Outgoing motor cables end on three bare copper blades beside each drawer of a switchboard. Seven drawers per board, up to 85 A at 400 V, need a cover over these terminals: 1,400 a year. The neighbours stay live, so no 12 mm finger may touch a blade. The connection should be visible, and the cover must go on without tools.

Datum: the face of the block that holds the blades, and the middle blade's axis. x points outward, y rearward, z up.

- Blades: 10 x 20, at z -37, 0 and 37, ending at x 74, with an M8 cable lug at x 63. Insulating collars, 18 x 28, surround them up to x 30.
- Cores: up to 35 mm², leaving along x.
- Block: a 4 mm flange with slots 12.2 x 2 at y -4, z ±18.5.
- Free room: y from -28 to 16.9, where a screw head begins, z from -67, where a strut passes below one of the drawers' terminals, to 75, and 400 mm outward.

Each blade gets a chamber of its own, so a loose strand can't bridge two phases. The cover is a box of clear flame-retardant polycarbonate, 41 x 113 and 115 long, with 2 mm side walls and dividers of 1.6 mm at the open end, which the draft thickens to 3.6 at the end wall. At 1,400 a year it is injection moulded, open toward the block, with draft so that it leaves the core. The tabs' barbs are undercuts of 0.7 mm, so the blade that forms each tab's split must draw back first; the halves then spring in past the steel.

The screw head begins at y 16.9, so the box sits 4 mm forward of the blades and ends at 16.5. The end wall stands 38 mm beyond the blades' tips. Each core has its own 11.5 mm hole, which a 12 mm finger does not pass. Nor does an M8 lug, so the cores are threaded through the cover before their lugs are crimped.

The three holes lie at y -11, 7 mm forward of the box's middle, which gives the cores a straight way out. A 35 mm² core, in a lug on the blade's front face, lies at about y -11: 5 mm for half the blade and 6 for the lug. Holes in the box's middle, at y -4, would force each core 7 mm aside between its lug and the end wall.

The dividers run on into two tabs, which snap through the block's slots. Each tab is split, and slits free its halves 8 mm into the box. Each half is then about 12 mm long, 3 thick outside the box and 4.2 to 4.4 within it, and springs in by 0.6 at roughly 2.2% strain, which polycarbonate bears.

The model, in build123d:

```python
"""Terminal cover."""

from build123d import *

THICK = 2
WALL, DRAFT = 2.5, 1  # the end wall's thickness; the draft of holes and slits, in degrees
COVER_TAB = 12
OUT_Z = (35, 72, 109)
OUT_FLANGE = 4
HOOD_WIDE, HOOD_Y, HOOD_DIVIDER = 41, -4, 1.6  # a terminal cover's middle lies before the blades
HOOD_EXIT_Y = -11  # its exit holes are in line with the cores, whose lugs lie on the blades' front faces
HOODS = {"Terminal cover": (115, 11.5), "Large terminal cover": (165, 17.5)}  # length and exit holes: for cores to 35 mm2, and to 120 mm2
CENTRE = ((0, 0),)


def sketch_plane(axis, at):
    return {"x": Plane.YZ.offset(at), "y": Plane.XZ.offset(-at), "z": Plane.XY.offset(at)}[axis]


def figure(axis, at, size, spots=CENTRE, r=0):
    """A sketch of circles (a diameter), rectangles (a pair) or polygons (a list), with corners of radius r."""
    with BuildSketch(sketch_plane(axis, at)) as sketch:
        with Locations(*spots):
            if isinstance(size, list):
                Polygon(*size, align=None)
            elif not isinstance(size, tuple):
                Circle(size / 2)
            elif r == min(size) / 2:
                SlotOverall(max(size), min(size), rotation=90 * (size[1] > size[0]))
            elif r:
                RectangleRounded(*size, r)
            else:
                Rectangle(*size)
        if r and isinstance(size, list):
            fillet(sketch.vertices(), r)
    return sketch.sketch


def raised(sketch, axis, span, mode=Mode.ADD, draft=0, r=0):
    """Extrudes a sketch along the axis over the span. With draft (degrees) it narrows toward the span's end."""
    way = Vector(*[(a == axis) * (span[1] - span[0]) for a in "xyz"])
    solids = [Solid.extrude(face, way) for face in sketch.faces()]
    if draft:
        root = Plane(sketch.faces()[0].center(), z_dir=way)
        solids = [solid.draft(solid.faces().sort_by(Axis(root.origin, way))[1:-1], root, draft) for solid in solids]
    if r:
        solids = [solid.fillet(r, [edge for edge in solid.edges() if abs((edge % 0).dot(way.normalized())) > 0.5]) for solid in solids]
    add(solids, mode=mode)


def pad(axis, span, size, spots=CENTRE, r=0, draft=0, mode=Mode.ADD):
    """Walls with a mould's draft keep their corner radius from end to end."""
    after = r if 0 < abs(draft) <= 2 * DRAFT and isinstance(size, tuple) and r < min(size) / 2 else 0
    raised(figure(axis, span[0], size, spots, r - after), axis, span, mode, draft, after)


def cut(axis, span, size, spots=CENTRE, r=0, draft=0):
    pad(axis, span, size, spots, r, draft, Mode.SUBTRACT)


def both(size, middle=0):
    return middle - size / 2, middle + size / 2


def row(count, pitch, middle=0):
    return [middle + (k - (count - 1) / 2) * pitch for k in range(count)]


def grid(us, vs):
    return [(u, v) for u in us for v in vs]


def round_roots(axis, at, r):
    """Rounds the inside corners in which walls meet a floor at this place on the axis."""
    fillet([edge for edge in edges().filter_by_position(axis, at - 0.01, at + 0.01) if edge.is_interior], r)


def terminal_cover(long, exit_hole):
    """A chamber for each blade with its lug; the cores leave through holes too small for a finger, or too far from the blade. Its split tabs snap into the outgoing block, whose face is x = 0."""
    wide, pitch, half = HOOD_WIDE, OUT_Z[1] - OUT_Z[0], COVER_TAB / 2
    chamber, chambers, dividers = (wide - 2 * THICK, pitch - HOOD_DIVIDER), grid([HOOD_Y], row(3, pitch)), both(HOOD_DIVIDER)
    barb = [(0, half), (-OUT_FLANGE, half), (-OUT_FLANGE - 0.5, half + 0.7), (-OUT_FLANGE - 5, half - 1)]
    with BuildPart() as part:
        pad("x", (0, long), (wide, 2 * pitch + chamber[1] + 2 * THICK), chambers[1:2], r=4, draft=0.5)
        fillet(part.edges().group_by(Axis.X)[-1], 3)
        cut("x", (0, long - WALL), chamber, chambers, r=2, draft=0.5)
        round_roots(Axis.X, long - WALL, THICK / 2)
        cut("x", (long - WALL, long), exit_hole, grid([HOOD_EXIT_Y], row(3, pitch)), draft=DRAFT)
        with Locations(*[(0, HOOD_Y, z) for z in both(pitch)]):
            pad("z", dividers, barb + [(x, -y) for x, y in barb[::-1]])
            cut("x", (barb[-1][0], 8), (6, 6), draft=DRAFT)
            cut("x", (0, 8), (2, 6), grid(both(COVER_TAB + 4), [0]), draft=DRAFT)
    return part.part


result = terminal_cover(*HOODS['Terminal cover'])
```
